Two inductive switches report whether a tool changer's lock is open or closed. They can't see the aluminium piston, so this piece hangs from it and shows them its position. Heights count down from the shim it seats on.

- Above: an M8 thread in the piston, 14 mm deep, behind a shim ring of 8 × 14 × 0.5.
- It passes a 16 mm hole and moves in a 14.5 mm well, whose floor is at 32.5 mm with the lock open.
- Switch axes at 27.5 mm (open) and 13 mm (closed), again with the lock open. The piston rises 14.5 mm to close.
- The switches' faces, 3.95 mm wide, lie 7.5 mm from the axis. They sense steel up to 1 mm away.
- Each switch should answer only within about 1.25 mm of its position.
- It is fitted from below, with a hand tool, in air at up to 0.68 MPa.
- 500 a year.

An inductive switch sees steel best, and the load is next to nothing, so free-cutting 11SMnPb30 will do. It is turned and threaded on the bar, slotted for a screwdriver and zinc plated.

The flag is a disc, so it works at whatever angle the thread stops. At 14 mm across it passes 0.5 mm from the switches and clears the well by 0.25 mm a side. It is 2.5 mm thick: half of a switch's face is covered when the flag is 1.25 mm off centre, which sets the switching points. The 10 mm shank stays 2.5 mm away from the faces, out of their range.

The flag's middle is 27.5 mm below the seat, level with the "open" switch. A chamfered tip leads the peg into the well and ends 1.75 mm above its floor. The stud is 12 mm long, with a relief under the thread so that the shoulder seats squarely on the shim.

The part in CadQuery (millimetres):

```python
"""Peg."""

import math
import cadquery as cq

EDGE, LEAD_IN = 0.4, 0.8  # broken edges; chamfers where pieces go together
BODY_H = 46
SPIGOT_H = 3
REAR = -BODY_H - SPIGOT_H
HUB_SLOT_H = 2
PEG_THREAD_D = 8
COVER_T = 4
SEAT = REAR - COVER_T
UNLOCK_SWITCH_Z = -22
PEG_D, PEG_TIP_H, PEG_STUD, PEG_SLOT_W, PEG_SLOT_H = 10, 2, 12, 1.5, 1.2
PEG_FLAG_D, PEG_FLAG_LENGTH = 14, 2.5
PEG_NECK_D, PEG_NECK_LENGTH = 6.3, 2.5
PEG_SHIM_LENGTH = 0.5  # 0 to 1 mm of rings, chosen at assembly
PEG_SEAT = REAR + HUB_SLOT_H - PEG_SHIM_LENGTH
PEG_FLAG_Z = SEAT + UNLOCK_SWITCH_Z - PEG_SEAT
PEG_L = PEG_FLAG_LENGTH / 2 + PEG_TIP_H - PEG_FLAG_Z


def chamfered(corners):
    """The points of an outline whose corners are (r, z), or (r, z, chamfer)."""
    points = []
    for k, (r, z, *size) in enumerate(corners):
        for other in (corners[k - 1], corners[(k + 1) % len(corners)]) if size else ():
            part = size[0] / math.dist((r, z), other[:2])
            points.append((r + (other[0] - r) * part, z + (other[1] - z) * part))
        points += [] if size else [(r, z)]
    return points


PEG_SECTION = [
    (0, PEG_STUD),
    (PEG_THREAD_D / 2, PEG_STUD, LEAD_IN),
    (PEG_THREAD_D / 2, PEG_NECK_LENGTH),
    (PEG_NECK_D / 2, PEG_NECK_LENGTH),
    (PEG_NECK_D / 2, 0),
    (PEG_D / 2, 0),
    (PEG_D / 2, PEG_FLAG_Z + PEG_FLAG_LENGTH / 2),
    (PEG_FLAG_D / 2, PEG_FLAG_Z + PEG_FLAG_LENGTH / 2, EDGE / 2),
    (PEG_FLAG_D / 2, PEG_TIP_H - PEG_L, EDGE / 2),
    (PEG_D / 2, PEG_TIP_H - PEG_L),
    (PEG_D / 2, -PEG_L, LEAD_IN),
    (0, -PEG_L),
]

peg = (
    cq.Workplane("XZ")
    .polyline(chamfered(PEG_SECTION))
    .close()
    .revolve(360, (0, 0, 0), (0, 1, 0))
)
slot = (
    cq.Workplane("XY", origin=(0, 0, -PEG_L))
    .box(PEG_FLAG_D, PEG_SLOT_W, PEG_SLOT_H, centered=(True, True, False))
)

result = peg.cut(slot)
```
